A worm on our gear hobbing machine runs in a bath of mineral oil behind a small sight window, and the joint under the glass has to stay tight through two shifts a day. The opening in the iron face is 87 x 48 mm with 5 mm corners. Over it lies a glass pane of 99 x 60 x 3 mm, held by a frame whose pocket is 99.4 x 60.4 mm and 4 mm deep, with 3 mm corners; the frame is screwed down until it meets the iron. The seal goes between glass and iron, and must not hide the view. At 120 a year, we won't pay for a tool that serves this part alone.

The frame stops on the iron, so the space for the seal is fixed: a 4 mm pocket less 3 mm of glass leaves 1 mm. A flat gasket 1.2 mm thick is therefore squeezed by 0.2 mm, a sixth of its thickness, however hard the screws are pulled. The glass rests on rubber all round and never touches the iron. But 3 mm float glass may be 0.2 mm thinner, and then nothing is squeezed and the joint leaks. So before the frame goes on, the fitter lays pane and gasket in its pocket, where together they must stand 0.15 to 0.3 mm proud. Where they don't, the gasket is cut from other sheet: 1.35 to 1.5 mm thick for a 2.8 mm pane, 0.95 to 1.1 mm for a 3.2 mm one.

NBR stands mineral oil. The gasket is cut from sheet by laser, which needs no punch.

Its outline is the pane's, 99 x 60 mm with 3 mm corners, so the pocket centres both together. The opening is 90 x 51 mm, 1.5 mm back from the iron's edge on every side, because squeezed rubber spreads, and the pocket has only 0.2 mm to spare outside. That leaves a sealing border 4.5 mm wide.

Half a millimetre back would be too little. Rubber keeps its volume, so a 5.5 mm border squeezed from 1.2 to 1 mm grows to 6.6 mm. The pocket takes 0.2 mm of that 1.1 mm; the other 0.9 mm goes inward, and stands 0.4 mm past the iron's edge, in the view. The 4.5 mm border spreads by 0.9 mm, 0.7 mm of it inward, and stays 0.8 mm behind the iron's edge. At worst, 1.1 mm sheet squeezed to 0.8 mm under a 3.2 mm pane comes 1.5 mm inward, and just reaches that edge.

The part in OpenSCAD (millimetres):

```openscad
// Window gasket.

$fn = 96;

WINDOW_X = [1345, 1468];
WINDOW_Z = [654, 738];
SIGHT_R = 5;

function pane_size(span) = span[1] - span[0] - 2 * 12;

PANE = [pane_size(WINDOW_X), pane_size(WINDOW_Z)];
GASKET_T = 1.2;      // for a 3 mm pane; the sheet is chosen to suit the glass
PANE_R = 3;
RIM = 4.5;      // leaves the squeezed rubber room to spread, out of the view

// A centred rectangle with its corners rounded by r.
module rounded_rect(size, r) {
    offset(r = r)
        square([size[0] - 2 * r, size[1] - 2 * r], center = true);
}

linear_extrude(height = GASKET_T)
    difference() {
        rounded_rect(PANE, PANE_R);
        rounded_rect([PANE[0] - 2 * RIM, PANE[1] - 2 * RIM], SIGHT_R);
    }
```
